This shaft takes the drive out of a small gearbox and carries a robot's wheel. Zero is the inner end of its bronze bush, outward positive.

- Bush: 4 mm H7 bore, 0 to 6.
- Driving pinion: 10 teeth, module 0.4, 20 degrees, shift +0.4, on 6.24 centres, toothed from −3.7 to −0.5. The shaft turns 2.1 times slower.
- Outside the bush: a shim 4.05 bore and 0.5 thick, then a DIN 6799 3.2 clip, 0.6 thick. About 0.1 endplay at each end.
- Wheel hub: plastic, 8.8 to 18.0, with a D-bore for a 3 mm shaft, 2.5 over the flat. The flat starts inside the hub.

Stall torque is 0.12 N m. A drop puts 120 N on the tyre at 15.8. Greased gears, dry rooms, 4,000 a year.

The wheel hangs outside its only bearing, so bending rules. The weakest section is where the flat begins: 120 × 6.3 / 2.0 = 380 MPa. The clip groove sees about 340. I take 42CrMo4, hardened and tempered, which also suits the teeth.

A 21-tooth wheel, 2.4 mm wide, is hobbed on the shaft itself; a separate gear would need a joint for 0.12 N m in very little length. Beside it a thrust face, 6 mm across and 0.3 mm thick, runs against the bush.

The journal is ground to 3.98 mm and continues past the bush, under the shim, to the 3.2 × 0.65 mm clip groove. A cone then leads down to the wheel's seat, 2.98 mm across, with a flat 1.0 mm from the axis and 8.5 mm long. Journal and seat are ground in one holding, so the wheel runs true. The inner tooth ends are bevelled to find the pinion at assembly.

CAD program (CadQuery, mm):

```python
"""Output shaft. The last gear wheel is cut on the shaft. Origin: that wheel's inner face; the flat looks along +Y."""

from math import acos, atan, cos, degrees, hypot, pi, radians, sin, tan
import cadquery as cq

FRONT_T = 3.5
SPIGOT_H = 0.8
POCKET_DEPTH = 1.3
BOSS_H = 3
LEAD_IN = 0.3
MODULE, PRESSURE_ANGLE, BACKLASH, ROOT_FILLET = 0.4, 20, 0.015, 0.1  # BACKLASH comes off each gear
WHEEL_TEETH = 21
WHEEL_SHIFT = -0.3
OUTPUT_W = 2.4
JOURNAL_D, CLIP_LAND, THRUST_D, THRUST_T, END_PLAY = 3.98, 0.75, 6, 0.3, 0.1
SHAFT_D, SHAFT_OUT, FLAT_AT, FLAT_L = 2.98, 15, 1, 8.5  # 3 mm D-shaft
WASHER_T = 0.5
CLIP_GROOVE_D = 3.2
CLIP_GROOVE_W = 0.65
WHEEL_TIP = MODULE * (WHEEL_TEETH + 2 + 2 * WHEEL_SHIFT)
BOX_FACE = 40.7
SLEEVE_END = BOX_FACE - FRONT_T
BUSH_START = SLEEVE_END - SPIGOT_H + POCKET_DEPTH
SHAFT_START = BUSH_START - END_PLAY - THRUST_T - OUTPUT_W
SHAFT_END = BOX_FACE + SHAFT_OUT
WASHER_AT = BOX_FACE + BOSS_H + END_PLAY
SHAFT_L = SHAFT_END - SHAFT_START
CLIP_GROOVE_AT = WASHER_AT + WASHER_T - SHAFT_START
JOURNAL_END = CLIP_GROOVE_AT + CLIP_GROOVE_W + CLIP_LAND


def polar(radius, angle):
    return radius * cos(radians(angle)), radius * sin(radians(angle))


def turned(points):
    """A round piece about Z, from its (radius, z) outline."""
    return cq.Workplane("XZ").polyline(points).close().revolve(360, (0, 0, 0), (0, 1, 0))


def gear(teeth, shift, width):
    """An involute spur gear with a tooth on +X."""
    pitch_r = MODULE * teeth / 2
    base_r, tip_r, root_r = pitch_r * cos(radians(PRESSURE_ANGLE)), pitch_r + MODULE * (1 + shift), pitch_r - MODULE * (1.25 - shift)
    thickness = MODULE * (pi / 2 + 2 * shift * tan(radians(PRESSURE_ANGLE))) - BACKLASH

    def involute(roll):
        return roll - atan(roll)

    foot = degrees(thickness / 2 / pitch_r + involute(tan(radians(PRESSURE_ANGLE))))
    rolls = [tan(acos(base_r / tip_r)) * part for part in (0, 0.4, 0.6, 0.8, 1)]
    flank = [(base_r * hypot(1, roll), foot - degrees(involute(roll))) for roll in rolls]
    tip, step = flank[-1][1], 360 / teeth
    outline = cq.Workplane("XY").moveTo(*polar(root_r, -foot))
    for middle in (k * step for k in range(teeth)):
        rising = [polar(r, middle - half) for r, half in flank]
        falling = [polar(r, middle + half) for r, half in reversed(flank)]
        outline = (
            outline.lineTo(*rising[0])
            .spline(rising[1:], includeCurrent=True)
            .threePointArc(polar(tip_r, middle), polar(tip_r, middle + tip))
            .spline(falling[1:], includeCurrent=True)
            .lineTo(*polar(root_r, middle + foot))
            .threePointArc(polar(root_r, middle + step / 2), polar(root_r, middle + step - foot))
        )
    return (
        outline.close()
        .extrude(width)
        .edges("|Z")
        .filter(lambda e: hypot(e.Center().x, e.Center().y) < root_r + 0.01)
        .fillet(ROOT_FILLET)
    )


def tooth_end_chamfer(tip_d, z, way):
    """The ring that bevels the teeth of a gear on its face at z, which looks that way along Z."""
    r = tip_d / 2
    return turned([(r - LEAD_IN, z), (r + LEAD_IN, z), (r + LEAD_IN, z - 2 * way * LEAD_IN)])


def output_shaft_points():
    """From the thrust face outward: the journal, a cone, and the wheel's seat."""
    journal, r, thrust = JOURNAL_D / 2, SHAFT_D / 2, OUTPUT_W + THRUST_T
    return [(THRUST_D / 2, thrust), (journal, thrust), (journal, JOURNAL_END), (r, JOURNAL_END + journal - r), (r, SHAFT_L - LEAD_IN), (r - LEAD_IN, SHAFT_L)]


clip_groove = (
    cq.Workplane("XY")
    .workplane(offset=CLIP_GROOVE_AT)
    .circle(JOURNAL_D)
    .circle(CLIP_GROOVE_D / 2)
    .extrude(CLIP_GROOVE_W)
)
flat = (
    cq.Workplane("XY")
    .box(SHAFT_D, SHAFT_D, FLAT_L, centered=(True, False, False))
    .translate((0, FLAT_AT, SHAFT_L - FLAT_L))
)

result = (
    gear(WHEEL_TEETH, WHEEL_SHIFT, OUTPUT_W)
    .cut(tooth_end_chamfer(WHEEL_TIP, 0, -1))
    .union(turned([(0, OUTPUT_W), (THRUST_D / 2, OUTPUT_W), *output_shaft_points(), (0, SHAFT_L)]))
    .cut(clip_groove)
    .cut(flat)
)
```
